- Job: the link between a robot arm's vertical axis 1 and level axis 2. Datum: where they cross; x along axis 2, z up.
- Below: a torque ring, 90 mm across and 12 thick, top face at z = −66. It has eight M5 radial threads at z = −72 and two 6 mm dowels on a 79 circle, 6.5 proud. Inside its rim, the heads of eight M6 screws come up level with its top face, as far out as 26 mm from axis 1; keep off them, since the ring measures torque. The fixed base ends at z = −84; keep 1 mm off it. A seal in the base's mouth bridges that gap, and its lip runs on this part's lower face, 119 across.
- Right: a joint cartridge seats at x = 33 on a 110 flange, with an 89 pilot behind it and eight M5 screws on a 100 circle. A 114 seal sits in the mouth at x = 66.
- Left: the cartridge's 100 mm board and cable holder, without its 3 mm screw heads, reach x = −65. A sealed cap closes the end at x = −103, with two radial M3 screws 5 mm in.
- A cable bundle passes from axis 1 to the board.
- Load: 149 N m steady, 265 peak.
- Dust and spatter, IP54. 150 a year.

Two round housings meet at right angles here, with a cable running between them. Milled from solid, most of the block would become chips. At 150 a year a sand casting in A356 on one core suits it, parted through both axes. The cable's window in the neck's floor runs on under the ledge. Carried up to z = −58 there, just through the floor, it would leave a lip only 0.5 mm thin below the barrel's room, which won't fill in sand. Past x = 18.5 the window therefore goes up only to z = −63: that leaves 5.5 mm of metal above it, and 3 mm of air over the ring's screw heads.

The barrel is 125 mm across with 5 mm walls, which leaves 115 inside for the 100 mm board. A ledge 11 mm thick behind the seat gives the M5 screws their full thread. The neck blends into the barrel with a 7 mm radius.

The torque ring sits in a 90 mm bore under a 7 mm floor. Its dowels enter reamed holes there and carry the torque, while eight countersunk screws hold it from the side. They lie in 13.5 mm wells, so that their heads seat close to the ring and the screws don't bend. The wells are milled flat, 50 mm from axis 1, before the countersinks are cut. A drill's point would cut away most of each countersink: an 11.2 mm head would bear only from 5.5 to 7.8 mm across, on 23 mm² instead of 75, and would sink into the casting.

At the cap's end the bore steps from 118 to 116 mm through a 30 degree cone. The cap's O-ring passes the screw holes slack and is squeezed only beyond them. All three ends are machined, with stock left on the casting.

CAD program (CadQuery, mm):

```python
"""Shoulder."""

from math import radians, tan
import cadquery as cq

SHOULDER_H = 265
WALL, GAP, STOCK, LEAD_IN = 5, 1, 2.5, 0.5  # cast wall, turning gap, machining stock, chamfer
BIG_R = 62.5
BIG_MOUTH = 114
CAP_WALL = 3.5
CAP_SPIGOT = 15
CAP_SCREW = 5
CAP_RELIEF, SEAL_STEP, SEAL_RAMP = 8, 1, 30  # a cap's O-ring passes the screw holes slack, and a cone then squeezes it
LEDGE_T = 11  # the ring that a joint is screwed to
BASE_H = 181
NECK_R = 60.5
BARREL_END, BARREL_SEAM = -103, 66
UPPER_IN = 112
NECK_FLOOR = 7
HEAD_ROOM = 3  # air over the screw heads in the torque ring, where the cable's window runs under the ledge
OUTPUT_1 = 199
GEAR_Z = 12
RING_RELIEF = 1

# the large joint
CUP_L = 42
INNER_T = 12
BOLT_PCD, BOLT_M = 100, 5
CASE_D = 88
PILOT_D = CASE_D + 1
RIM_PCD = 79
RADIAL_M = 5
DOWEL_D = 6
RING_D, RING_T = 90, 12
OUTPUT_Z = GEAR_Z + CUP_L + INNER_T + RING_RELIEF + RING_T

CLEAR = {3: 3.4, 5: 5.5}
SUNK = 0.3  # countersunk heads lie this far under a curved face
WELL = 13.5  # flat wells of radial screws, with room for the countersink

SEAT_X = UPPER_IN - OUTPUT_Z
NECK_Z = BASE_H + GAP - SHOULDER_H
FACE_Z = OUTPUT_1 - SHOULDER_H
NECK_SCREW_Z = FACE_Z - RING_T / 2


def shoulder_skin():
    barrel = (
        cq.Workplane("XZ")
        .polyline([(BARREL_END, 0), (BARREL_SEAM + 20, 0), (BARREL_SEAM + 20, BIG_R), (BARREL_END, BIG_R)])
        .close()
        .revolve(360, (0, 0), (1, 0))
    )
    neck = (
        cq.Workplane("XZ")
        .polyline([(0, NECK_Z - STOCK), (NECK_R + 0.3, NECK_Z - STOCK), (54.5, 0), (0, 0)])
        .close()
        .revolve(360, (0, 0), (0, 1))
    )
    # the edge along which the two round bodies meet
    return barrel.union(neck).edges("%BSPLINE").fillet(7)


def barrel_room():
    """The inside of the barrel, from its cap's end past the ledge to its seam, which it faces."""
    inside, pilot, mouth = BIG_R - WALL, PILOT_D / 2, BIG_MOUTH / 2
    relief = BIG_R - CAP_WALL
    seal = relief - SEAL_STEP
    rear = seal - STOCK
    ledge = SEAT_X - LEDGE_T
    return (
        cq.Workplane("XZ")
        .moveTo(BARREL_END, 0)
        # the relief that the cap's screws pass through, and the narrower bore of the seal
        .lineTo(BARREL_END, relief + LEAD_IN)
        .lineTo(BARREL_END + LEAD_IN, relief)
        .lineTo(BARREL_END + CAP_RELIEF, relief)
        .lineTo(BARREL_END + CAP_RELIEF + SEAL_STEP / tan(radians(SEAL_RAMP)), seal)
        .lineTo(BARREL_END + CAP_SPIGOT + 1, seal)
        .lineTo(BARREL_END + CAP_SPIGOT + 1, rear)
        .lineTo(BARREL_END + CAP_SPIGOT + 2, rear)
        .lineTo(BARREL_END + CAP_SPIGOT + 8, inside)
        .lineTo(ledge - 3, inside)
        .tangentArcPoint((ledge, inside - 3), relative=False)
        # the machined steps from the joint's pilot to the seam
        .lineTo(ledge, pilot)
        .lineTo(SEAT_X - LEAD_IN, pilot)
        .lineTo(SEAT_X, pilot + LEAD_IN)
        .lineTo(SEAT_X, mouth)
        .lineTo(BARREL_SEAM - LEAD_IN, mouth)
        .lineTo(BARREL_SEAM, mouth + LEAD_IN)
        .lineTo(BARREL_SEAM, BIG_R + 3)
        .lineTo(BARREL_SEAM + 21, BIG_R + 3)
        .lineTo(BARREL_SEAM + 21, 0)
        .close()
        .revolve(360, (0, 0), (1, 0))
    )


def neck_room():
    # the cable's window opens into the neck's room only short of the ledge; under the ledge it just clears the screw heads
    window = (
        cq.Workplane("XZ")
        .polyline([
            (0, FACE_Z + HEAD_ROOM), (30, FACE_Z + HEAD_ROOM), (30, FACE_Z + NECK_FLOOR),
            (51, FACE_Z + NECK_FLOOR), (48, -20), (0, -20),
        ])
        .close()
        .revolve(360, (0, 0), (0, 1))
        .edges(cq.selectors.RadiusNthSelector(-1))
        .fillet(4)
    )
    under_ledge = cq.Workplane("YZ", origin=(SEAT_X - LEDGE_T - 3.5, 0, 0)).rect(120, 200).extrude(50)
    bore = (
        cq.Workplane("XZ")
        .polyline([
            (0, NECK_Z - STOCK - 1), (BIG_R + 3, NECK_Z - STOCK - 1), (BIG_R + 3, NECK_Z),
            (RING_D / 2 + LEAD_IN, NECK_Z), (RING_D / 2, NECK_Z + LEAD_IN), (RING_D / 2, FACE_Z),
            (30, FACE_Z), (30, FACE_Z + HEAD_ROOM), (0, FACE_Z + HEAD_ROOM),
        ])
        .close()
        .revolve(360, (0, 0), (0, 1))
    )
    return window.cut(under_ledge).union(bore)


def neck_screw():
    """A radial screw's hole. Its cone seats close to the torque ring, so that the screw doesn't bend."""
    seat = RING_D / 2 + RADIAL_M
    r, sink = CLEAR[RADIAL_M] / 2, 2.24 * RADIAL_M / 2
    end = seat - RADIAL_M - 0.5
    # the wells are milled flat, since a drill's point would cut away most of each countersink
    return (
        cq.Workplane("XZ", origin=(0, 0, NECK_SCREW_Z))
        .polyline([
            (end, 0), (end, r), (seat - sink + r, r), (seat, sink),
            (seat, WELL / 2), (NECK_R + 1.3, WELL / 2), (NECK_R + 1.3, 0),
        ])
        .close()
        .revolve(360, (0, 0), (1, 0))
    )


def cap_screws():
    r, sink = CLEAR[3] / 2, 2.24 * 3 / 2 + SUNK
    end = BIG_R - CAP_WALL - 0.5
    return (
        cq.Workplane("XY", origin=(BARREL_END + CAP_SCREW, 0, 0))
        .polyline([(0, end), (r, end), (r, BIG_R - sink + r), (sink, BIG_R), (sink, BIG_R + 1), (0, BIG_R + 1)])
        .close()
        .revolve(360, (0, 0), (0, 1))
        .mirror("XZ", union=True)
    )


# every third screw of the gear's ring holds the joint together; the others hold it in its link
seat_holes = (
    cq.Workplane("YZ", origin=(SEAT_X, 0, 0))
    .polarArray(BOLT_PCD / 2, 30, 360, 4)
    .circle(BOLT_M / 2)
    .polarArray(BOLT_PCD / 2, 60, 360, 4)
    .circle(BOLT_M / 2)
    .extrude(-LEDGE_T)
)

# two dowels in the torque ring's face carry the torque into the neck
dowel_holes = (
    cq.Workplane("XY", origin=(0, 0, FACE_Z))
    .polarArray(RIM_PCD / 2, 90 + 11.25, 360, 2)
    .circle((DOWEL_D + 0.02) / 2)
    .extrude(NECK_FLOOR)
)

shoulder = (
    shoulder_skin()
    .cut(neck_room())
    .cut(barrel_room())
    .cut(seat_holes)
    .cut(dowel_holes)
    .cut(cap_screws())
)
for k in range(8):
    shoulder = shoulder.cut(neck_screw().rotate((0, 0, 0), (0, 0, 1), 22.5 + k * 45))

result = shoulder
```
